A needle carrier runs up, across and down between a wash pot and a vial. An optical fork must be dark whenever the needle is low on the vial's side. Design the flag.

Datum: the needle's axis, and the centre of the carrier's drive pin. The carrier is 20 mm wide. At its rear, 66.5 mm behind the needle's axis and from 9 to 19.5 mm above the pin, it has a flat seat that takes M3 threads. Below the seat the carrier's body stands 3 mm further back.

The fork's slot is 5 mm wide, centred 0.5 mm behind the seat's plane. It is open from 11.3 to 20.3 mm left of the needle, with the beam near 15 mm. As the carrier moves, the beam travels from 13.5 mm above the pin to 27.5 mm below it, and must stay dark throughout.

On the pot's side a block passes 1 mm in front of the seat's plane. On the vial's side another block stands only 0.18 mm off the carrier's right side, and reaches 3.5 mm behind that plane. A chain runs behind: stay within 4 mm. Load: none beyond its own motion. 300 a year.

The beam needs a tall, narrow shadow to the left of the carrier, while the seat is short and high up. That gives an L in one plane: a foot across the seat, and a blade hanging down beside the carrier.

The blade runs from 10.5 to 18 mm left of the needle. It covers the beam at 15 mm, stops 2.3 mm short of the slot's end, and clears the carrier's side by 0.5 mm. It reaches from 19.5 mm above the pin to 28 mm below, so the beam stays covered over the whole range.

A flat 1 mm sheet lies centred in the slot, with 2 mm on each side, and keeps the full 1 mm to the passing block. Two M3 button-head screws, 10 mm apart, stop it from turning. Sheet and heads together take 2.7 mm of the 4 mm behind.

The foot ends 9 mm right of the needle, 1 mm short of the carrier's right side. Flush with that side, it would stand only 0.18 mm from the block there. Its 3.4 mm holes let it slip 0.2 mm on the screws, so it could strike that block. The shorter foot leaves 1.18 mm, and still about 1 mm after any slip.

With no bend, it needs only laser cutting and tumbling. Stainless 304 needs no coating that could flake into the sensor.

The part in build123d (millimetres):

```python
"""Leg flag. Its blade hangs in the fork's slot and keeps the beam dark. x runs to the right and y to the rear from the needle's axis, z up from the drive pin's centre."""

import math
from build123d import *

X = Vector(1, 0, 0)
Y = Vector(0, 1, 0)
CUT = Mode.SUBTRACT
UPRIGHT = (Align.CENTER, Align.CENTER, Align.MIN)
THIN = 1
CLEAR = {2.5: 2.9, 3: 3.4, 4: 4.5, 5: 5.5, 6: 6.6}
SLIDE_W = 20
SLIDE_Z = (-28, 19.5)
LEG_SENSOR_AT = (-1, 67, 265)  # only the 67 counts here: the slot's middle, behind the needle's axis
LEG_FLAG_Y = LEG_SENSOR_AT[1] - THIN / 2
LEG_FLAG_X = -18
LEG_FLAG_Z = 9
LEG_FLAG_SCREWS = [(s * 5, 14) for s in (-1, 1)]


def holes(d, points, way, depth, mode=CUT):
    """Round holes from each point along a way; with Mode.ADD, round bosses."""
    with Locations(*[Plane(p, z_dir=way).location for p in points]):
        Cylinder(d / 2, depth, align=UPRIGHT, mode=mode)


def prism(face, way, start, end, mode=Mode.ADD):
    """Extrudes a sketch between two places along X (drawn in y, z), Y (in x, z) or Z (in x, y)."""
    plane = Plane.YZ if way == X else Plane.XZ if way == Y else Plane.XY
    extrude(Pos(way * start) * (plane * face), end - start, dir=way, mode=mode)


def rounded_path(points):
    """Lines through (u, v) or (u, v, radius), with an arc at each corner that has a radius."""
    spots = [Vector(p[0], p[1]) for p in points]
    edges, last = [], spots[0]
    for before, here, after, point in zip(spots, spots[1:], spots[2:], points[1:]):
        radius = point[2] if len(point) > 2 else 0
        a, b = (before - here).normalized(), (after - here).normalized()
        half = math.acos(max(-1, min(1, a.dot(b)))) / 2
        start, end = (here + way * (radius / math.tan(half)) for way in (a, b))
        if (start - last).length > 1e-6:
            edges.append(Edge.make_line(last, start))
        if radius:
            edges.append(Edge.make_three_point_arc(start, here + (a + b).normalized() * (radius / math.sin(half) - radius), end))
        last = end
    return edges + ([Edge.make_line(last, spots[-1])] if (spots[-1] - last).length > 1e-6 else [])


def outline(*points):
    """A closed sketch through corners (u, v) or (u, v, radius)."""
    middle = ((points[0][0] + points[-1][0]) / 2, (points[0][1] + points[-1][1]) / 2)
    return Face(Wire(rounded_path([middle, *points, middle]))).clean()


(low, high), right, inner = SLIDE_Z, SLIDE_W / 2 - 1, -SLIDE_W / 2 - 0.5  # the foot ends 1 short of the carrier's right side, clear of the block there
with BuildPart() as piece:
    prism(outline((LEG_FLAG_X, low, 1), (inner, low, 1), (inner, LEG_FLAG_Z, 0.5), (right, LEG_FLAG_Z, 1), (right, high, 1), (LEG_FLAG_X, high, 1)), Y, LEG_FLAG_Y, LEG_FLAG_Y + THIN)
    holes(CLEAR[3], [(x, LEG_FLAG_Y, z) for x, z in LEG_FLAG_SCREWS], Y, THIN)

result = piece.part
```
